- Outer housing of an instrument's rear tower, with mains inside. Datum: x from the mid-plane, d forward of the rear edge, h above the lower edge.
- Steel frame inside: front face at d 47.5, x ±106, M3 threads at (x,h) (±95,140), (-95,182), (-25,182), (45,182).
- A crossbar the full width of the tower parks in front of that face, h 111 to 190, back to d 54.
- Two arms pass forward at x ±95 to ±124, h 193 to 232. The crossbar hangs from carriages on them, which park in the same openings, out to x ±129.4 and back to d 57.
- Drain trough, 266 wide, 40 deep: underside at h 76.5, d 76 to 116; hangs on two screws at x ±112, h 99.5; drain, M10, at x 100, d 96.
- Console on top: seam at h 238.5 at the front, rising 34 degrees rearward; four 2.2 mm screws enter it from below, square to the seam, at x ±129.5, d 63.5 and 5.2.
- Knob hub, 16 across, through the right side at d 28.5, h 11.
- The rear stays open for a cover 268.8 wide.
- The underside stays open: the tower rises 70 over a fixed steel column inside it, x ±128. With the tower down, the column takes d 3 to 53 up to h 98, and d 3 to 45 from there to h 184.5. The mains parts are shut in a tray and hood of their own, out of a finger's reach from below.
- 1,500 a year.

A recess, a step and a sloping seam would take many folded and welded pieces, so I mould the shell in one. Mains inside calls for a flame-retardant grade, ABS V0. Walls are 2.5 mm.

The mould opens front to back. The parking recess runs through the full width, the arm openings face forward and the rear is open, so all of them draw along that line with 0.6 degrees of draft. The knob hole, the drain's countersunk hole and the console's screw holes lie across it. Drilling them afterwards is cheaper than slides at this volume.

The recess's back wall lies flat on the steel frame, and five 3.4 mm holes let the screws clamp it there, so the plastic carries no machine load. The step under the trough stands 40 mm forward. Two bosses behind the front wall hold the trough's screws. Under the console the top wall stays as a ledge at both sides, where its screws pass.

The part in CadQuery (millimetres):

```python
"""Tower shell. x is the brief's; y runs rearward and z up, with the rear edge at y 166 and the lower edge at z 183, so d = 166 - y and h = z - 183."""

import math
import cadquery as cq

SIDES = (-1, 1)
WALL, DRAFT = 2.5, 0.6  # moulded housings
CLEAR = {2: 2.4, 2.2: 2.6, 2.5: 2.9, 2.9: 3.4, 3: 3.4, 4: 4.5}  # clearance holes
PILOT = {2.2: 1.75, 2.9: 2.3, 3.9: 3.1}  # holes for thread-forming screws
BASE_X = 130
REAR = 166
BASE_TOP = 183
TOWER_X, TOWER_FRONT, TOWER_R = 137.4, 90, 4
STEP_X, STEP_FRONT, STEP_TOP = 133, 50, 259.5
RECESS_Y, RECESS_Z = 116, (287, 373.5)
ARM_WAY_X, ARM_WAY_TOP, FLANGE_WAY = (102, 131.5), 416, (93.5, 402, 410)
PANEL_SCREWS = [(s * 95, 323) for s in SIDES]  # (x, z) of the frame's lower two threads; a splash panel on the recess's back wall shares the screws
PANEL_CLAMPS = [(x, 365) for x in (-95, -25, 45)]  # (x, z) of the frame's upper three threads
DRAIN = (100, 70)
HOOK_X = 112
HOOK_Z = 282.5
SOCKET_D = 10
SOCKET_HEAD = 13
SLOPE = 34
CONSOLE_Z = 439
CONSOLE_DEEP = 14.5
FACE = cq.Plane(
    origin=(0, TOWER_FRONT, CONSOLE_Z),
    xDir=(1, 0, 0),
    normal=(0, -math.sin(math.radians(SLOPE)), math.cos(math.radians(SLOPE))),
)
SEAM_Z = CONSOLE_Z - CONSOLE_DEEP / math.cos(math.radians(SLOPE))
CONSOLE_SCREWS, LEDGE_X = [(s * 129.5, up) for s in SIDES for up in (5.3, 75.6)], 124.5
LIFT_Y = 137.5
LIFT_Z = 194
KNOB_HUB = 16


def lean(depth, angle=DRAFT):
    return depth * math.tan(math.radians(angle))


def seam(y):
    return SEAM_Z + lean(y - TOWER_FRONT, SLOPE)


def side_prism(outline, half):
    """A prism across x through corners (y, z)."""
    return cq.Workplane("YZ").polyline(outline).close().extrude(half, both=True)


def tower_plan(half, front, r, low, high):
    """An upright prism that narrows toward the front, where its corners are rounded."""
    near = half - lean(REAR - front)
    plan = (
        cq.Workplane("XY", origin=(0, 0, low))
        .polyline([(-near, front), (near, front), (half, REAR), (-half, REAR)])
        .close()
        .extrude(high - low)
    )
    return plan.edges("|Z").edges("<Y").fillet(r) if r else plan


def holes(centres, d, span):
    """Pins along y at (x, z), to be cut."""
    return (
        cq.Workplane("XZ", origin=(0, span[0], 0))
        .pushPoints(centres)
        .circle(d / 2)
        .extrude(span[0] - span[1])
    )


def tower_body(inset, under=0):
    """The tower's outer body, or the room that lies inset from it."""
    front, recess, drop = TOWER_FRONT + inset, RECESS_Y + inset, inset / math.cos(math.radians(SLOPE))
    fall = lean(RECESS_Y - TOWER_FRONT)

    def sole(y):
        return BASE_TOP + lean(REAR - y) - under

    step = side_prism(
        [
            (STEP_FRONT, sole(STEP_FRONT)),
            (front + 1, sole(front + 1)),
            (front + 1, STEP_TOP - inset),
            (STEP_FRONT, STEP_TOP - inset - lean(front + 1 - STEP_FRONT)),
        ],
        TOWER_X,
    ).intersect(
        tower_plan(STEP_X + lean(REAR - TOWER_FRONT) - inset, STEP_FRONT + inset, TOWER_R - inset, 0, STEP_TOP)
    )
    tower = side_prism(
        [
            (REAR, sole(REAR)),
            (front, sole(front)),
            (front, RECESS_Z[0] - inset),
            (recess, RECESS_Z[0] + fall - inset),
            (recess, RECESS_Z[1] - fall + inset),
            (front, RECESS_Z[1] + inset),
            (front, seam(front) - drop),
            (REAR, seam(REAR) - drop),
        ],
        TOWER_X + 1,
    ).intersect(tower_plan(TOWER_X - inset, front, TOWER_R - inset, 0, 2 * CONSOLE_Z))
    return tower.union(step)


# the ways for the arms, which narrow rearward
way = [
    (ARM_WAY_X[0], RECESS_Z[1] - 5),
    (ARM_WAY_X[1], RECESS_Z[1] - 5),
    (ARM_WAY_X[1], ARM_WAY_TOP),
    (ARM_WAY_X[0], ARM_WAY_TOP),
    (ARM_WAY_X[0], FLANGE_WAY[2]),
    (FLANGE_WAY[0], FLANGE_WAY[2]),
    (FLANGE_WAY[0], FLANGE_WAY[1]),
    (ARM_WAY_X[0], FLANGE_WAY[1]),
]
arm_way = (
    cq.Workplane("ZX", origin=(0, TOWER_FRONT - 1, 0))
    .polyline([(z, -x) for x, z in way])
    .close()
    .extrude(RECESS_Y - 6 - (TOWER_FRONT - 1), taper=DRAFT)
)
skin = tower_body(0).cut(arm_way).cut(arm_way.mirror("YZ"))

inner = TOWER_FRONT + WALL
shell = (
    skin.cut(tower_body(WALL, 5))
    .cut(tower_plan(LEDGE_X + lean(REAR - inner), inner, 0, ARM_WAY_TOP + 1, 2 * CONSOLE_Z))  # leaves a ledge for the console
    .cut(
        cq.Workplane("XY", origin=(0, REAR - 1.4, CONSOLE_Z))
        .box(2 * (TOWER_X - WALL), 1.4, CONSOLE_Z, centered=(True, False, False))
    )
)

hooks = [(s * HOOK_X, HOOK_Z) for s in SIDES]
for x, z in hooks:
    boss = cq.Solid.makeCone(3, 3 - lean(6), 6, cq.Vector(x, inner, z), cq.Vector(0, 1, 0))
    shell = shell.union(cq.Workplane(obj=boss))
shell = shell.cut(holes(hooks, PILOT[2.9], (TOWER_FRONT, inner + 6)))
shell = shell.cut(holes(PANEL_SCREWS + PANEL_CLAMPS, CLEAR[3], (RECESS_Y, RECESS_Y + WALL)))

shell = shell.cut(
    cq.Workplane("YZ", origin=(BASE_X, 0, 0))
    .center(LIFT_Y, LIFT_Z)
    .circle((KNOB_HUB + 1) / 2)
    .extrude(TOWER_X - BASE_X)
)

DRAIN_SEAT = cq.Plane(
    origin=(*DRAIN, STEP_TOP - lean(TOWER_FRONT + 1 - DRAIN[1])),
    xDir=(1, 0, 0),
    normal=(0, -math.sin(math.radians(DRAFT)), math.cos(math.radians(DRAFT))),
)  # on the step's drafted top
shell = (
    shell.copyWorkplane(cq.Workplane(DRAIN_SEAT))
    .pushPoints([(0, 0)])
    .cskHole(SOCKET_D + 0.2, SOCKET_HEAD, 90, depth=2 * WALL)
)

shell = shell.cut(
    cq.Workplane(FACE)
    .workplane(offset=-CONSOLE_DEEP)
    .pushPoints(CONSOLE_SCREWS)
    .circle(CLEAR[2.2] / 2)
    .extrude(2 * WALL, both=True)
)

result = shell
```
